This part hangs a 32 kg servomotor on a robot and carries its front bearing. Measure rearward from the mounting face, across from the shaft axis, seen from the robot.

- Robot: 192 mm square land; register 180 mm, 4 mm proud; four M12 socket screws on 215 mm at the diagonals, driven from behind.
- Bearing: 80 mm outside, at 13 to 31 mm. Its outer ring must slide. Ahead of it go a spring needing 2.5 mm and an 80 × 2.5 circlip.
- Stator: joint at 39 mm, a cross of two 192 × 131 mm bars. Four M8 bolts at (86.5, 55) and its quarter turns reach 12.5 mm past the joint. 8 mm pins sit at ±(86.5, −55).
- Winding: radii 62 to 88 mm, from 15 mm back.
- Rotor: 118 mm across, turning, from 36.5 mm back.

Peak torque is 108 Nm. Dust and splash must stay out. We need 6,000 a year.

Register and bearing bore must share an axis, so both are turned in one chucking. The body is a die casting in aluminium A380, which 6,000 a year justifies.

The flange is 12.5 mm thick. Its corners are cored from behind, but a 20 mm boss keeps full thickness under each M12 head. Behind the flange the body follows the stator's cross with walls of about 5 mm, leaving the corners open for the screws.

A 90 mm hub holds the bearing. Eight ribs tie it to the web; they fall away by a radius of 59 mm to clear the winding. The 80.02 mm bore runs right through, with one groove for the circlip and one for an O-ring that stops the sliding ring from creeping.

The joint face has a 2 × 1.15 mm seal groove outside the bolts. The M8 threads are 15 mm deep and blind, so they open no leak path.

CAD program (build123d, mm):

```python
"""Front shield. The mounting face is at z = 0 and z points to the robot, so stations behind that face are negative."""

import functools
import math
from build123d import *

FRAME, ARM, ARM_R, ROOT_R = 192, 131, 6, 8
FRONT_LEN = 39
WALL, ROOM_R = 5, 2
STOCK = 0.4  # left on the castings for machining
EDGE = 0.5
TIE_AT = (86.5, 55)
TIE_D = 8
TIE_BOSS_R = 7.5
TIE_THREAD, TIE_DRILL, BOSS_CORE_D, BOSS_CORE_Z = 15, 19, (6.6, 5.4), -4
DOWEL_AT = (TIE_AT[0], -TIE_AT[1])
DOWEL_D = 8
DOWEL_IN = 9
DOWEL_HOLE = DOWEL_D - 0.02
CORD_IN = 2.6
GROOVE_W = 2
GROOVE_DEEP = 1.15
FLANGE_T, FLANGE_ACROSS, FLANGE_R, FLANGE_EDGE_R = 12.5, 241, 3, 1.2
PARTING_Z = -FLANGE_T / 2
MOUNT_PCD, MOUNT_D, MOUNT_SINK = 215, 14, 15.5
EAR_BOSS_D, EAR_RIM, EAR_Z = 20, 2, -6.5  # each M12 socket screw clamps the whole flange on a boss; the corner round it is cored from behind
SPIGOT_D = 180
SPIGOT_H = 4
SPIGOT_IN = 172
DISH_Z, BOSS_D, BOSS_Z = -2.5, 90, -1.5
WEB_Z, FRONT_FLOOR_Z, HUB_D, HUB_Z, HUB_LEAD_IN = -6.5, -4, 90, -33, 1
RIBS, RIB_T, RIB_LOW, RIB_FOOT_R, RIB_TOP_Z = 8, 4, 5, 59, -31
FRONT_DRAFT, FRONT_CORE_DRAFT = 0.8, 1.8
FRONT_BEARING = (40, 80, 18, 51, 64, 11)  # 6208-2RS; its outer ring floats in a bore that runs right through, behind a wave spring
REAR_BEARING = (30, 62, 16, 40, 53, 9.5)  # 6206-2RS, at the motor's rear end; it locates the shaft, so the front one can float
FRONT_BEARING_Z = -13
FRONT_BORE = FRONT_BEARING[1] + 0.02
WAVE_ROOM = 2.5
CLIP_T, CLIP_GROOVE_D, CLIP_GROOVE_W = 2.5, 83.5, 2.65  # DIN 472, 80
CLIP_Z = FRONT_BEARING_Z + WAVE_ROOM + CLIP_T - CLIP_GROOVE_W
BORE_GROOVE_DEEP = 1.6
BORE_GROOVE_Z = -23
BORE_GROOVE_D, REAR_GROOVE_D = (size[1] + 2 * BORE_GROOVE_DEEP for size in (FRONT_BEARING, REAR_BEARING))


def polar(r, angle):
    return r * math.cos(math.radians(angle)), r * math.sin(math.radians(angle))


def slope(length, angle):
    return length * math.tan(math.radians(angle))


def pinwheel(at, count=4):
    """The point, turned evenly about the axis."""
    return [polar(math.hypot(*at), math.degrees(math.atan2(at[1], at[0])) + k * 360 / count) for k in range(count)]


def corners(points):
    """Each corner of an outline (x, y) or (x, y, radius), anticlockwise: place, radius, way in, way out and the angle turned."""
    area = sum(a[0] * b[1] - b[0] * a[1] for a, b in zip(points, [*points[1:], points[0]]))
    points = points if area > 0 else points[::-1]
    for before, p, after in zip([points[-1], *points], points, [*points[1:], points[0]]):
        at = Vector(p[:2])
        come, go = (at - Vector(before[:2])).normalized(), (Vector(after[:2]) - at).normalized()
        yield at, p[2] if len(p) > 2 else 0, come, go, math.atan2(come.cross(go).Z, come.dot(go))


def inset(points, by):
    """The outline drawn in by a wall or a draft; its corner radii keep their centres."""
    moved = []
    for at, radius, come, go, turn in corners(points):
        at += Vector(-come.Y - go.Y, come.X + go.X) * by / (1 + math.cos(turn))
        moved.append((at.X, at.Y, radius and max(radius - by * math.copysign(1, turn), 0)))
    return moved


def outline(points):
    """A sketch of lines and tangent arcs through these corners."""
    ends = [(at - come * radius * abs(math.tan(turn / 2)), at + go * radius * abs(math.tan(turn / 2)), come) for at, radius, come, go, turn in corners(points)]
    with BuildSketch(mode=Mode.PRIVATE) as sketch:
        with BuildLine():
            for (start, end, come), (following, *_) in zip(ends, [*ends[1:], ends[0]]):
                if (end - start).length > 1e-6:
                    TangentArc(start, end, tangent=come)
                if (following - end).length > 1e-6:
                    Line(end, following)
        make_face()
    return sketch.sketch


def drafted(points, start, end, draft):
    """The outline at z = start, narrowing by the draft angle on its way to z = end."""
    with BuildPart(mode=Mode.PRIVATE) as body:
        loft([level(start, outline(points)), level(end, outline(inset(points, slope(abs(end - start), draft))))], ruled=True)
    return body.part


def rectangle(centre, size, radius=0):
    return [(centre[0] + x * size[0] / 2, centre[1] + y * size[1] / 2, radius) for x, y in ((-1, -1), (1, -1), (1, 1), (-1, 1))]


def section(points):
    """A half section (radius, z), to be revolved about z."""
    return Plane.XZ * outline(points)


def level(z, sketch):
    return Plane.XY.offset(z) * sketch


def fourfold(points):
    """A quarter of an outline, repeated about the axis."""
    return [(x * c - y * s, x * s + y * c, *rest) for c, s in ((1, 0), (0, 1), (-1, 0), (0, -1)) for x, y, *rest in points]


def cross_points():
    tip, side = FRAME / 2, ARM / 2
    return fourfold([(tip, -side, ARM_R), (tip, side, ARM_R), (side, side, ROOT_R)])


def flange_points():
    tip = FRAME / 2
    side = FLANGE_ACROSS / math.sqrt(2) - tip
    return fourfold([(tip, -side, FLANGE_R), (tip, side, FLANGE_R)])


def ear_points():
    """A corner of the flange, inside its rim."""
    side, tip = ARM / 2 - 0.7, FRAME / 2 - EAR_RIM
    end = FLANGE_ACROSS / math.sqrt(2) - EAR_RIM * math.sqrt(2) - tip
    return [(side, side), (tip, side), (tip, end, 1.5), (end, tip, 1.5), (side, tip)]


def room_points():
    """Inside a shield: an even wall, with a boss for each tie bolt and dowel."""
    tip, side = FRAME / 2 - WALL, ARM / 2 - WALL
    x, y = TIE_AT[0] - TIE_BOSS_R, TIE_AT[1] - TIE_BOSS_R
    boss = [(tip, y + 0.5, ROOM_R), (x - 1, y - 1, TIE_BOSS_R), (x + 1, side, ROOM_R)]
    tie = [*boss, (side, side, ROOT_R + WALL)]
    pinned = fourfold([*[(x, -y, radius) for x, y, radius in boss[::-1]], *tie])
    plain = fourfold([(tip, -side, ROOM_R), *tie])
    return pinned[:7] + plain[5:10] + pinned[14:21] + plain[15:]


def drilled(d, depth, z, way):
    """The half section of a blind hole with a 140 degree point, from z along way."""
    return [(0, z - way), (d / 2, z - way), (d / 2, z + way * depth), (0, z + way * (depth + slope(d / 2, 20)))]


def tapped(d, pitch, thread, depth, z, way):
    """The half section of a blind tapped hole with a chamfered mouth."""
    core = round(d - pitch + 0.01, 1)
    return [(0, z - way), (d / 2 + 0.25, z - way), (d / 2 + 0.25, z), (d / 2, z + way * 0.25), (d / 2, z + way * thread), (core / 2, z + way * thread), *drilled(core, depth, z, way)[2:]]


def dowel_hole(z, way):
    """Reamed, with the drill's end left under it."""
    r, core, deep = DOWEL_HOLE / 2, DOWEL_D - 0.2, DOWEL_IN + 1
    return [(0, z - way), (r + 0.3, z - way), (r + 0.3, z), (r, z + way * 0.3), (r, z + way * deep), (core / 2, z + way * deep), *drilled(core, deep + 1, z, way)[2:]]


def bore_groove(bore, d, z):
    """A groove in a bearing's bore, as part of a half section that runs rearward."""
    return [(bore, z + CLIP_GROOVE_W), (d / 2, z + CLIP_GROOVE_W), (d / 2, z), (bore, z)]


def turned(points):
    """A solid of revolution about z, for use as a pattern feature."""
    with BuildPart(mode=Mode.PRIVATE) as tool:
        revolve(section(points), Axis.Z)
    return tool.part


def rib_section(x, floor, top, draft):
    """Across a rib at x: drafted flanks, with fillets to the floor."""
    root = (RIB_T + 1) / 2
    flank = [(root + 2, floor + 1), (root + 2, floor), (root, floor, 1), (root - slope(floor - top, draft), top)]
    return Plane.YZ.offset(x) * outline([*flank, *[(-y, *rest) for y, *rest in flank[::-1]]])


def core_pin(diameters, root, tip):
    return turned([(0, root), (diameters[0] / 2, root), (diameters[1] / 2, tip, 0.5), (0, tip)])


def cord_groove():
    return outline(inset(cross_points(), CORD_IN - GROOVE_W / 2)) - outline(inset(cross_points(), CORD_IN + GROOVE_W / 2))


@functools.cache
def front_casting():
    joint = -FRONT_LEN - STOCK
    bore, spigot, hub = FRONT_BORE / 2, SPIGOT_D / 2, HUB_D / 2
    with BuildPart(mode=Mode.PRIVATE) as room:
        add(drafted(room_points(), joint, FRONT_FLOOR_Z, FRONT_CORE_DRAFT))
        fillet(room.edges().group_by(Axis.Z)[-1], 0.8)
    with BuildPart(mode=Mode.PRIVATE) as ear:
        add(drafted(ear_points(), -FLANGE_T, EAR_Z, 4))
        fillet(ear.edges().group_by(Axis.Z)[-1], 0.5)
        with PolarLocations(MOUNT_PCD / 2, 1, 45):
            add(turned([(0, -FLANGE_T), (EAR_BOSS_D / 2, -FLANGE_T), (EAR_BOSS_D / 2 + 0.2, EAR_Z), (0, EAR_Z)]), mode=Mode.SUBTRACT)
            with PolarLocations(EAR_BOSS_D / 2, 3, -135, 270, endpoint=True):  # two ribs tie the boss to the body, and one to the rim
                add(drafted(rectangle((0, 0), (EAR_BOSS_D, EAR_BOSS_D / 2)), EAR_Z, -FLANGE_T, 4), mode=Mode.SUBTRACT)
    with BuildPart(mode=Mode.PRIVATE) as rib:
        extrude(rib_section(0, WEB_Z, HUB_Z, FRONT_CORE_DRAFT), FRAME / 2, dir=(1, 0, 0))
        revolve(section([(hub - 2, 0), (hub - 2, RIB_TOP_Z), (hub, RIB_TOP_Z), (RIB_FOOT_R, WEB_Z - RIB_LOW, 6), (spigot + 1.5, WEB_Z - RIB_LOW), (spigot + 1.5, 0)]), Axis.Z, mode=Mode.INTERSECT)
    with BuildPart() as casting:
        add(drafted(flange_points(), PARTING_Z, STOCK, 2))
        add(drafted(flange_points(), PARTING_Z, -FLANGE_T, FRONT_DRAFT))
        fillet(casting.edges().group_by(Axis.Z)[-1], FLANGE_EDGE_R)
        with PolarLocations(0, 4):
            add(ear.part, mode=Mode.SUBTRACT)
        add(drafted(cross_points(), PARTING_Z, joint, FRONT_DRAFT))
        revolve(section([(0, 0), (spigot + 3, 0), (spigot + 3, STOCK), (spigot + 0.7, STOCK, 1), (spigot + 0.4, SPIGOT_H + STOCK), (0, SPIGOT_H + STOCK)]), Axis.Z)
        add(room.part, mode=Mode.SUBTRACT)
        revolve(section([(0, FRONT_FLOOR_Z + 1), (spigot + 5.5, FRONT_FLOOR_Z + 1), (spigot + 2, WEB_Z), (hub + 1, WEB_Z, 2), (hub, HUB_Z, 1.5), (0, HUB_Z)]), Axis.Z)
        with PolarLocations(0, RIBS):
            add(rib.part)
        # The dish, the boss and the cored bore
        revolve(section([(0, SPIGOT_H + 1), (SPIGOT_IN / 2 + 0.1, SPIGOT_H + 1), (SPIGOT_IN / 2 - 0.9, DISH_Z, 2.5), (BOSS_D / 2 + 0.4, DISH_Z, 0.8),
                         (BOSS_D / 2 - 0.2, BOSS_Z + STOCK), (bore - 0.25, BOSS_Z + STOCK), (bore - 1.1, HUB_Z - 1), (0, HUB_Z - 1)]), Axis.Z, mode=Mode.SUBTRACT)
        with PolarLocations(MOUNT_PCD / 2, 4, 45):
            add(turned([(0, 1), (MOUNT_D / 2 - 0.3, 1), (MOUNT_D / 2 - 0.7, PARTING_Z), (MOUNT_D / 2 - 0.3, -FLANGE_T - 1), (0, -FLANGE_T - 1)]), mode=Mode.SUBTRACT)
        with Locations(*pinwheel(TIE_AT), *pinwheel(DOWEL_AT, 2)):
            add(core_pin(BOSS_CORE_D, joint, BOSS_CORE_Z), mode=Mode.SUBTRACT)
    return casting.part


bore, spigot = FRONT_BORE / 2, SPIGOT_D / 2
with BuildPart() as shield:
    add(front_casting())
    # Flange face and spigot
    revolve(section([(SPIGOT_IN / 2 - 2, SPIGOT_H + 1), (SPIGOT_IN / 2 - 2, SPIGOT_H), (spigot - EDGE, SPIGOT_H), (spigot, SPIGOT_H - EDGE), (spigot, 0, 0.4),
                     (FRAME, 0), (FRAME, SPIGOT_H + 1)]), Axis.Z, mode=Mode.SUBTRACT)
    # Boss face and bearing bore, with the grooves of circlip and O-ring, and a lead-in at the back
    revolve(section([(0, 0), (BOSS_D / 2 + 2, 0), (BOSS_D / 2 + 2, BOSS_Z), (bore + EDGE, BOSS_Z), (bore, BOSS_Z - EDGE), *bore_groove(bore, CLIP_GROOVE_D, CLIP_Z),
                     *bore_groove(bore, BORE_GROOVE_D, BORE_GROOVE_Z), (bore, HUB_Z + HUB_LEAD_IN), (bore + HUB_LEAD_IN, HUB_Z), (0, HUB_Z)]), Axis.Z, mode=Mode.SUBTRACT)
    with PolarLocations(MOUNT_PCD / 2, 4, 45):
        CounterSinkHole(MOUNT_D / 2, MOUNT_SINK / 2, FLANGE_T + 1, 90)
    # Joint face
    split(bisect_by=Plane.XY.offset(-FRONT_LEN), keep=Keep.TOP)
    extrude(level(-FRONT_LEN, cord_groove()), GROOVE_DEEP, dir=(0, 0, 1), mode=Mode.SUBTRACT)
    with Locations(*pinwheel(TIE_AT)):
        add(turned(tapped(TIE_D, 1.25, TIE_THREAD, TIE_DRILL, -FRONT_LEN, 1)), mode=Mode.SUBTRACT)
    with Locations(*pinwheel(DOWEL_AT, 2)):
        add(turned(dowel_hole(-FRONT_LEN, 1)), mode=Mode.SUBTRACT)

result = shield.part
```
